A hollow polypropylene grip is open at the top and needs closing for good, with a smooth surface under the palm. No screws or clips may show, and washing water should stay out.

Datum is the flat seat inside the opening.
- Below the seat the opening is 19.0 mm across, narrowing by 1.2° a side. There is 5 mm of free depth.
- The seat runs out to a wall 20.4 mm across, which ends 1.6 mm up.
- The grip's outer surface there is an arc of 5.5 mm radius, centred 7 mm from the axis and 2.5 mm below the datum. Carry this curve on over the top, no higher than 7 mm.

The palm pushes down with up to 100 N. 100,000 pieces a year.

The same plastic as the grip allows an ultrasonic weld, which is quick and leaves only a fine seam to see. The crown is moulded in polypropylene with a top 2.5 mm thick.

The joint is a shear joint. Under the rim stands a band 19.6 mm across and 1.2 mm deep, so 0.3 mm a side melts into the 19.0 mm mouth. Even if the band took the whole push, 100 N over π × 19.3 × 1.2 = 73 mm² is 1.4 MPa. Strength and tightness still need trying on real mouldings.

Below the band come a 45° lead-in and a pilot with 0.1 mm of play a side, which centre the crown before it melts. Band and pilot share the mouth's 1.2° draft. The rim is 20.1 mm across, so it drops into the 20.4 mm recess without rubbing. The top continues the grip's arc and closes in a flatter dome about 4.5 mm above the seat.

The part in CadQuery (millimetres):

```python
"""Knob crown. As moulded. Its lead-in rests on the edge of the knob's mouth, and the weld sinks it until its rim lies on the seat. Heights count from the knob's foot, so the seat is at z = 21."""

from math import asin, cos, degrees, radians, sin, tan
import cadquery as cq

KNOB_D, KNOB_FOOT, KNOB_WIDEST = 25, 8, 18.5
SHOULDER_R, SHOULDER_ANGLE = 5.5, 65
KNOB_WALL, KNOB_FLOOR, KNOB_MOUTH, KNOB_DRAFT = 2.5, 5.2, 19, 1.2  # the knob is cored from above
CROWN_D = 20.4
CROWN_Z = 21
CROWN_EDGE = 0.3
CROWN_PLAY = 0.15  # a side: the crown's rim and its gate scar stay clear of the seat's wall
SHEAR, WELD_H = 0.3, 1.2  # a side, and how deep: a band under that rim is wider than the knob's mouth, and this melts in the ultrasonic weld
PILOT_H, PILOT_PLAY, PILOT_EDGE, PILOT_BORE = 1.2, 0.1, 0.3, 15.6  # a pilot under the band locates the crown in the mouth before the weld


def on_arc(x, z, radius, angle):
    """The point at an angle on the circle round (x, z)."""
    return x + radius * cos(radians(angle)), z + radius * sin(radians(angle))


def egg(wall=0):
    """Knob and crown as one solid, or the room that lies a wall inside them."""
    floor = KNOB_FLOOR if wall else 0
    flank = ((KNOB_D - KNOB_FOOT)**2 / 4 + KNOB_WIDEST**2) / (KNOB_D - KNOB_FOOT) - wall
    flank_angle = degrees(asin((KNOB_WIDEST - floor) / flank))
    side = (KNOB_D / 2 - wall - flank, KNOB_WIDEST, flank)
    shoulder = (KNOB_D / 2 - SHOULDER_R, KNOB_WIDEST, SHOULDER_R - wall)
    x, z = on_arc(*shoulder, SHOULDER_ANGLE)
    crown_r = x / cos(radians(SHOULDER_ANGLE))
    crown = (0, z - crown_r * sin(radians(SHOULDER_ANGLE)), crown_r)
    return (
        cq.Workplane("XZ")
        .moveTo(0, floor)
        .lineTo(*on_arc(*side, -flank_angle))
        .threePointArc(on_arc(*side, -flank_angle / 2), (KNOB_D / 2 - wall, KNOB_WIDEST))
        .threePointArc(on_arc(*shoulder, SHOULDER_ANGLE / 2), (x, z))
        .threePointArc(on_arc(*crown, (SHOULDER_ANGLE + 90) / 2), (0, crown[1] + crown_r))
        .close()
        .revolve(360, (0, 0, 0), (0, 1, 0))
    )


lean, lead_in = tan(radians(KNOB_DRAFT)), SHEAR + PILOT_PLAY
band, pilot, depth = KNOB_MOUTH / 2 + SHEAR, KNOB_MOUTH / 2 - PILOT_PLAY, WELD_H + lead_in + PILOT_H

room = (
    cq.Workplane("XY", origin=(0, 0, CROWN_Z - depth))
    .circle(PILOT_BORE / 2)
    .extrude(KNOB_D, taper=KNOB_DRAFT)
    .intersect(egg(KNOB_WALL))
    .faces("%CONE")
    .edges(">Z")
    .fillet(KNOB_WALL / 2)
)

# weld band, 45 degree lead-in and pilot, with the draft of the mouth
steps = [(pilot - PILOT_EDGE, depth), (pilot, depth - PILOT_EDGE), (pilot, WELD_H + lead_in), (band, WELD_H), (band, 0)]
plug = (
    cq.Workplane("XZ")
    .polyline([(0, CROWN_Z - depth), *[(r - lean * down, CROWN_Z - down) for r, down in steps], (0, CROWN_Z)])
    .close()
    .revolve(360, (0, 0, 0), (0, 1, 0))
)

crown = (
    egg()
    .intersect(cq.Workplane("XY", origin=(0, 0, CROWN_Z)).circle(CROWN_D / 2 - CROWN_PLAY).extrude(KNOB_D))
    .faces("%CYLINDER")
    .edges(">Z")
    .fillet(CROWN_EDGE)
    .union(plug)
    .cut(room)
)

result = crown
```
